On the output shaft of a small gearbox, something must keep the gear wheel and the lower ball bearing apart. Take the bearing's upper face as zero.

The wheel's lower face lies at 23.4 mm. It has a 22 mm bore with a chamfer to 22.8 mm. The shaft is 12 mm thick up to 2 mm, then 15 mm up to 23.7 mm, where its 22 mm wheel seat begins.

The bearing's inner ring is 17.1 mm across, and its outer ring starts at 17.7 mm and stands still. A neighbouring gear's teeth pass 11.6 mm from the shaft's axis, between 1.5 and 14.6 mm up.

When the bearing is pressed on, up to 2 kN goes through this part into the wheel. In service it sees only small end loads, in grease. Output is 3,000 a year.

The two ends need different diameters, so a plain tube won't do. The foot is 17 mm across, which bears on the bearing's inner ring and stays off the outer one. The head is 27 mm across, to reach past the wheel's 22.8 mm chamfer and give a ring 1.7 mm wide to push on, inside its own edge chamfer.

Between them the body is 19 mm across. That leaves 2 mm to the passing gear teeth, and the wide head starts only above them.

The 15.1 mm bore slides over the shaft. At the foot it leaves 48 mm² of steel, so 2 kN of pressing force gives 42 MPa; free-cutting steel is ample and needs no hardening.

It is turned from bar and parted off, then faced to 23.4 mm in a second chucking, because the length sets where the bearing sits.

The model, in OpenSCAD:

```openscad
// Output spacer.

$fn = 96;

// Lower bearing
lower_bearing_width = 8;

lead_in = 0.4;
float_gap = 0.15;  // half the gap between the bearing and the floor of its seat
lower_bearing_z = 4.3;
output_wheel_z = 36;
spacer_z = lower_bearing_z + 2 * float_gap + lower_bearing_width;

spacer_bore = 15.1;
spacer_foot_d = 17;
spacer_d = 19;
spacer_head_d = 27;
spacer_head_h = 3;

length = output_wheel_z - spacer_z;
neck = length - spacer_head_h;

// A body of revolution about Z from [diameter, z] corners.
module turned(profile) {
    rotate_extrude()
        polygon([for (p = profile) [p[0] / 2, p[1]]]);
}

turned([
    [spacer_bore, 0],
    [spacer_foot_d, 0],
    [spacer_d, 2],
    [spacer_d, neck - 2],
    [spacer_head_d, neck],
    [spacer_head_d, length - lead_in],
    [spacer_head_d - 2 * lead_in, length],
    [spacer_bore + 2 * lead_in, length],
    [spacer_bore, length - lead_in]
]);
```
